- The trigger that an operator's thumb pushes to open a gripper's thumb.
- Datum: its pivot, at the lower face of its bearing. x to the wrist, y to the back of the hand, z up. The pivot axis is canted, along (-0.16, 0.3, 0.94).
- Pivot: 8 mm journal for an eye 5 mm wide, with a flanged bush of 9 mm outside diameter; an 11 mm screw head holds it on.
- Swing: 33.6 degrees.
- The operator's thumb, up to 22 mm wide, rests about 50 mm from the axis.
- A rod's ball joint, 7 mm high, is centred at (-10, -17.9, 18.2) and held by a 2.9 mm tapping screw.
- A return spring, 6.1 mm inside, pushes toward the wrist, 6 degrees from x toward y, with 7 to 14 N at (-8.6, -27.3, -1.6). It is 20 mm long at full stroke, where a fixed guide pin inside it ends 15 mm from its far end.
- Touched by skin for hours. 40 a year.

Thumb, rod, spring and pivot sit at four heights and angles, and the forces are small. Printing in PA12 powder joins them in one light piece without tooling.

The thumb lies in a C-shaped saddle, 11 mm thick, with about 25 mm between its arms. The arms keep the thumb from slipping off sideways. The thumb only pushes; the spring brings the saddle back. The thumb lies across the whole thickness and presses on the edges of both faces for hours, so both are rounded by 0.9 mm. Rounding the upper face alone would leave a sharp edge against the skin below.

A loft carries the saddle to a post under the rod's ball, with a pilot hole 9 mm deep for the screw. Below, a 5.4 mm pin, 5 mm long, centres the spring. At full stroke it meets the fixed 15 mm pin, so a hard push ends there and not in the rod and its joints.

A printed bore is too rough for a bush, so the 9 mm seat is reamed afterwards. Printed at the finished 9 mm, it would leave the reamer no sure stock, so the model draws it at 8.7 mm, with 0.3 mm to ream. A recess 12 mm across clears the retaining screw's head.

The model, in build123d:

```python
"""Saddle."""

import math
from functools import cache
from build123d import *

def polar(r, angle):
    return Vector(r * math.cos(math.radians(angle)), r * math.sin(math.radians(angle)))


def heading(v):
    return math.degrees(math.atan2(v.Y, v.X))


def facing(at, angle):
    """A plane through at that looks along angle, with its y up."""
    return Plane(at, x_dir=polar(1, angle + 90), z_dir=polar(1, angle))


MAIN_W = 5
MAIN_SEAT, PRINTED_SEAT = 9, 8.7  # the bush's seat, reamed and as printed
LEAD = 0.3  # lead-in of bores, journals and threads
PILOT = {2: 1.6, 2.2: 1.7, 2.5: 2, 2.9: 2.3}
BALL_W = 7
REAR_BALL = Vector(115.5, 47, 51)
SADDLE = Plane((105, 26.5, 46), x_dir=(1, 0, 0), z_dir=(0, 0, 1)).rotated((52, 0, 0)).rotated((0, -12, 7))
SADDLE_AXIS = Plane((126, 64, 30), z_dir=(-0.16, 0.3, 0.94)).offset(3)  # canted
SADDLE_SPRING = dict(wire=0.7, outer=7.5, active_coils=16, free_length=50, fitted_length=20, ends="closed")  # 7 N released, 14 N at full stroke
SPRING_PIN_D, SADDLE_PIN = 5.4, 5  # the spring's two guide pins meet at full stroke and keep a hard push out of the rod
SPRING_SEAT = facing((97, 35.5, 31.2), 6)


def belt(*nodes):
    """The outline that runs anticlockwise round circles (centre, radius); a negative radius is a hollow."""
    nodes = [(Vector(c), r) for c, r in nodes]
    runs = []
    for (a, ra), (b, rb) in zip(nodes, nodes[1:] + nodes[:1]):
        angle = heading(b - a) - math.degrees(math.asin((rb - ra) / (b - a).length))
        runs.append((a + polar(ra, angle - 90), b + polar(rb, angle - 90), angle))
    edges = []
    for (start, end, angle), following in zip(runs, runs[1:] + runs[:1]):
        edges.append(Edge.make_line(start, end))
        if (following[0] - end).length > 1e-6:
            edges.append(Edge.make_tangent_arc(end, polar(1, angle), following[0]))
    return Face(Wire(edges))


def polygon(*corners):
    """An outline through corners (x, y), or (x, y, radius) where they are rounded."""
    points, nodes = [Vector(c[0], c[1]) for c in corners], []
    if sum(a.cross(b).Z for a, b in zip(points, points[1:] + points[:1])) < 0:
        return polygon(*corners[::-1])
    for k, corner in enumerate(corners):
        before, after = (points[k - 1] - points[k]).normalized(), (points[(k + 1) % len(points)] - points[k]).normalized()
        r = corner[2] if len(corner) > 2 else 0
        centre = points[k] + (before + after).normalized() * r / math.sin(math.acos(before.dot(after)) / 2) if r else points[k]
        nodes.append((centre, math.copysign(r, after.cross(before).Z)))
    return belt(*nodes)


def oblong(x0, x1, y0, y1, r=0):
    return polygon((x0, y0, r), (x1, y0, r), (x1, y1, r), (x0, y1, r))


def boss(outline, z0, z1, on=Plane.XY, mode=Mode.ADD):
    extrude(on.offset(z0) * outline, amount=z1 - z0, dir=on.z_dir, mode=mode)


def holes(places, d, z0, z1, on=Plane.XY):
    add([on * Solid.make_cylinder(d / 2, abs(z1 - z0), Plane(Vector(p) + Vector(0, 0, min(z0, z1)))) for p in places], mode=Mode.SUBTRACT)


def pillars(places, d, z0, z1, on=Plane.XY):
    add([on * Solid.make_cylinder(d / 2, abs(z1 - z0), Plane(Vector(p) + Vector(0, 0, min(z0, z1)))) for p in places])


def sinks(places, d, z, way, on=Plane.XY, to=0.0):
    """90 degree countersinks, d across at the face z, that run along way to the diameter to."""
    add([on * Solid.make_cone(d / 2, to / 2, (d - to) / 2, Plane(Vector(p) + Vector(0, 0, z), z_dir=(0, 0, way))) for p in places], mode=Mode.SUBTRACT)


SADDLE_OUTLINE = [(0, 0, 1), (10, -2.5, 6), (15, -6, 3), (21.5, -5, 2), (22, -11.3, 2), (3.6, -12, 9.5), (3.4, -37.3, 13), (22, -37, 2), (21, -44, 2), (0, -42.6, 1)]
SADDLE_T = 11


@cache
def make_saddle():
    """The thumb's trigger: a saddle on an arm, with the rod's ball on top and its spring's seat below.

    Drawn at full stroke, from the gripper's origin: the brief's datum, at the pivot, lies at (125.52, 64.9, 32.82).
    """
    seat = REAR_BALL - Vector(0, 0, BALL_W / 2)
    spring = SPRING_SEAT.offset(SADDLE_SPRING["fitted_length"])
    with BuildPart() as part:
        boss(polygon(*SADDLE_OUTLINE), -SADDLE_T, 0, SADDLE)
        lower, *_, upper = part.faces().sort_by(Axis(SADDLE.origin, SADDLE.z_dir))
        fillet([*lower.edges(), *upper.edges()], 0.9)  # the thumb lies across both
        loft([SADDLE.offset(-2) * oblong(0.3, 15, -11, -2.6, 1.5), facing(seat + Vector(0.5, 4, -6.5), -90) * oblong(-4.5, 4.5, -5, 5, 1.5)])
        boss(belt(((0, 0), 7.5), (SADDLE_AXIS.to_local_coords(seat).project_to_plane(Plane.XY) + Vector(0, 2), 4)), 0, MAIN_W + 1, SADDLE_AXIS)
        pillars([(seat.X, seat.Y)], 8.5, 37, seat.Z - 1.5)
        pillars([(seat.X, seat.Y)], 5.4, 40, seat.Z)
        boss(belt(((0, 0), 3.7), ((0, 10), 4)), 0, 6.5, spring)
        pillars([(0, 0)], SPRING_PIN_D, -SADDLE_PIN, 0, spring)
        holes([(seat.X, seat.Y)], PILOT[2.9], seat.Z - 9, seat.Z)
        holes([(0, 0)], PRINTED_SEAT, 0, MAIN_W, SADDLE_AXIS)
        holes([(0, 0)], 12, MAIN_W, MAIN_W + 1, SADDLE_AXIS)
        sinks([(0, 0)], MAIN_SEAT + 2 * LEAD, 0, 1, SADDLE_AXIS, PRINTED_SEAT)
    return part.part


result = make_saddle()
```
